Design the floor that carries the electronics in our drone's tail. Take the centre of its four supports as zero, x forward and y left, in mm. The supports are 9 mm posts with M3 inserts at x ±36, y ±35; threaded spacers pass through the tray into them and carry a stack of about 0.2 kg.

Three modules are taped on beside the stack: a computer of 62 x 38 centred at (24, 68), a radio of 50 x 22 at (24, -78) and a receiver of 34 x 19 at (24, -54), 86 g together. A rangefinder sits below the middle, and its lead must come up.

The hull leaves 100 either side back to x -11, and about 90 at x -44. There is a flange at x 63 ahead and a motor controller behind x -48. The tray goes in before the hull is closed. It sees 4 g on landing and some damp. We make 20 a year.

About 0.3 kg at 4 g is only 12 N, so stiffness for little weight matters more than strength. Plywood of 3 mm gives that, doesn't conduct under the electronics, and is laser-cut without tooling. Varnish all over keeps out the damp.

The tray is 102 mm long and 184 mm wide, enough for the modules to lie wholly on it. Behind them nothing needs the width, so it tapers to 92 mm, well inside the hull. It stays 5 mm behind the flange and 4 mm ahead of the controller.

Four 3.4 mm holes match the posts, so the stack's own spacers clamp the tray and no other screws are needed. A window of 86 x 50 mm between them takes out material that carries nothing and lets the rangefinder's lead through. It leaves 7 mm along the front edge and about 8 mm beside each hole.

The model, in CadQuery:

```python
"""Avionics tray. The centre of its four supports is at x = -144, y = 0; its underside is at z = 0."""

import cadquery as cq

PLY = 3
AVIONICS_TRAY = [(-86, 92), (-155, 92), (-188, 46)]
STACK_X = -144
STACK_HOLES = (72, 70)
M3_CLEAR = 3.4


def both_halves(half):
    return [*half, *((x, -y) for x, y in half[::-1])]


holes = (
    cq.Workplane("XY", origin=(STACK_X, 0, 0))
    .rarray(*STACK_HOLES, 2, 2)
    .circle(M3_CLEAR / 2)
    .extrude(PLY)
)
window = (
    cq.Workplane("XY", origin=(STACK_X + 8, 0, 0))
    .rect(86, 50)
    .extrude(PLY)
    .edges("|Z")
    .fillet(10)
)

tray = (
    cq.Workplane("XY")
    .polyline(both_halves(AVIONICS_TRAY))
    .close()
    .extrude(PLY)
    .edges("|Z")
    .fillet(6)
    .cut(holes)
    .cut(window)
)

result = tray
```
